The frame of a small optical encoder; it keeps disc and reading head true to each other. Datum: the base, z upwards.

- Two bearings 15 x 24 x 5, at z 1 to 6 and 14 to 19, bonded in, preloaded with 10 N.
- Glass disc, 44 mm across, z 24 to 25.
- Reading head: 18 wide, reaching in to y 15 above z 19. Its foot rests on a face at y 25 and goes down to z 9, with two M2.5 screws 11 apart at z 13.5.
- Circuit board on top at z 29: 60 mm across, live tracks beneath, M2.5 screws on a 52 circle at 30, 150 and 270°.
- Base: a flexible sheet mount holds it by two 7 mm wide tabs with M3 screws at x ±17. The rest of the mount must move freely.
- Room: 76 mm bore.
- 1,500 a year.

Everything here refers to the bearing axis, so the body is turned from 6061-T6 bar, then milled and drilled.

The bearing seats are 24.03 mm, which leaves a film for the adhesive. A 21.5 mm land between them gives each outer ring a stop. Above z 19 the bore opens to 46 mm, 1 mm clear of the disc's edge.

The reading head slides into a slot 18.2 mm wide and stops on a milled flat at y 25. That flat sets its distance from the axis, and the two screws only hold it.

The outside is 58 mm. On top, three posts, 5 mm across and 1 high, carry the board, so its tracks don't touch metal.

At the base a strip 7 mm wide is left standing for the mount's two tabs. Beside it the metal is cut back 1 mm, so the mount can flex. The M3 threads are 7 mm deep and clear the lower bearing seat by 3.5 mm.

The part in CadQuery (millimetres):

```python
"""Encoder body."""

import math
import cadquery as cq

EDGE = 0.5  # lead-in chamfers
TAP_DRILL = {2.5: 2.05, 3: 2.5, 4: 3.3, 5: 4.2, 6: 5, 8: 6.8, 10: 8.5}
DRILL_POINT = 140
ARM_TAB = 7
ARM_BODY_CIRCLE, ARM_BODY_ANGLES, ARM_BODY_THREAD = 34, (0, 180), (3, 7, 8.5)
ENCODER_D, ENCODER_L, ENCODER_BOSS_D, ENCODER_BOSS_H, ENCODER_LAND_D, DISC_ROOM_D = 58, 29, 42, 2.5, 21.5, 46
ENCODER_BEARING, ENCODER_BEARING_Z = (15, 24, 5), (1, 14)
DISC_FLOOR_Z = ENCODER_BEARING_Z[1] + ENCODER_BEARING[2]
HEAD_PLAY, BOND_GAP = 0.2, 0.03
HEAD_W = 18
HEAD_REACH = 15
HEAD_SEAT_Y = 25
HEAD_SEAT_Z = 8
HEAD_SCREW_SPAN = 11
HEAD_SCREW_Z = 13.5
HEAD_THREAD = (2.5, 6, 7.5)
BOARD_D = 60
BOARD_CIRCLE, BOARD_ANGLES, BOARD_THREAD = 52, (30, 150, 270), (2.5, 6, 7.5)
BOARD_POST_D, BOARD_POST_H = 5, 1


def polar(radius, angle):
    return radius * math.cos(math.radians(angle)), radius * math.sin(math.radians(angle))


def on_circle(diameter, angles):
    return [polar(diameter / 2, angle) for angle in angles]


def turned(points):
    """A solid of revolution about Z, from its (radius, z) profile."""
    return cq.Workplane("XZ").polyline(points).close().revolve(360, (0, 0, 0), (0, 1, 0))


def tapped_hole(thread, tapped, drilled):
    """The room of a blind tapped hole, down from z = 0, with the drill's point."""
    core = TAP_DRILL[thread] / 2
    point = core / math.tan(math.radians(DRILL_POINT / 2))
    return turned([(0, 0), (thread / 2, 0), (thread / 2, -tapped), (core, -tapped), (core, -drilled), (0, -drilled - point)])


def tapped_holes(workplane, places, thread):
    """Blind tapped holes at places on a workplane, which faces out of the metal."""
    hole = tapped_hole(*thread).val()
    return workplane.pushPoints(places).eachpoint(lambda place: hole.moved(place), useLocalCoordinates=True)


def facing_front(z):
    """A face that looks down. Its y runs the other way."""
    return cq.Workplane(cq.Plane(origin=(0, 0, z), xDir=(1, 0, 0), normal=(0, 0, -1)))


SEAT_R = (ENCODER_BEARING[1] + BOND_GAP) / 2
ENCODER_OUTSIDE = [(ENCODER_BOSS_D / 2, 0), (ENCODER_BOSS_D / 2, ENCODER_BOSS_H), (ENCODER_D / 2 - EDGE, ENCODER_BOSS_H), (ENCODER_D / 2, ENCODER_BOSS_H + EDGE), (ENCODER_D / 2, ENCODER_L)]
ENCODER_UPPER_BORE = [(DISC_ROOM_D / 2, ENCODER_L), (DISC_ROOM_D / 2, DISC_FLOOR_Z), (SEAT_R + EDGE, DISC_FLOOR_Z), (SEAT_R, DISC_FLOOR_Z - EDGE),
                      (SEAT_R, ENCODER_BEARING_Z[1]), (ENCODER_LAND_D / 2, ENCODER_BEARING_Z[1])]
BASE_Z = ENCODER_BEARING_Z[0]  # of the body's base beside its two pads
ENCODER_LOWER_BORE = [(ENCODER_LAND_D / 2, BASE_Z + ENCODER_BEARING[2]), (SEAT_R, BASE_Z + ENCODER_BEARING[2]), (SEAT_R, BASE_Z + EDGE), (SEAT_R + EDGE + BASE_Z, 0)]
HEAD_SCREW_PLACES = [(HEAD_SCREW_Z, side * HEAD_SCREW_SPAN / 2) for side in (1, -1)]  # z, x

body = turned([*ENCODER_OUTSIDE, *ENCODER_UPPER_BORE, *ENCODER_LOWER_BORE])

# the reading head slides in here
body = body.cut(
    cq.Workplane("XY", origin=(0, HEAD_REACH, DISC_FLOOR_Z))
    .box(HEAD_W + HEAD_PLAY, ENCODER_D, ENCODER_L, centered=(True, False, False))
)
# and its foot stops on this flat
body = body.cut(
    cq.Workplane("XY", origin=(0, HEAD_SEAT_Y, HEAD_SEAT_Z))
    .box(ENCODER_D, ENCODER_D, ENCODER_L, centered=(True, False, False))
)
body = body.cut(tapped_holes(cq.Workplane("ZX", origin=(0, HEAD_SEAT_Y, 0)), HEAD_SCREW_PLACES, HEAD_THREAD))

# two pads are left for the mount's tabs
beside_pads = (
    cq.Workplane("XY")
    .pushPoints([(0, side * (ARM_TAB + ENCODER_D) / 2) for side in (1, -1)])
    .rect(ENCODER_D, ENCODER_D)
    .extrude(BASE_Z)
)
body = body.cut(beside_pads)

# and three posts for the board, which keep its tracks and vias off the metal
around_posts = (
    cq.Workplane("XY", origin=(0, 0, ENCODER_L))
    .circle(BOARD_D / 2)
    .pushPoints(on_circle(BOARD_CIRCLE, BOARD_ANGLES))
    .circle(BOARD_POST_D / 2)
    .extrude(-BOARD_POST_H)
)
body = body.cut(around_posts)
body = body.cut(tapped_holes(cq.Workplane("XY", origin=(0, 0, ENCODER_L)), on_circle(BOARD_CIRCLE, BOARD_ANGLES), BOARD_THREAD))
body = body.cut(tapped_holes(facing_front(0), on_circle(ARM_BODY_CIRCLE, ARM_BODY_ANGLES), ARM_BODY_THREAD))

result = body
```
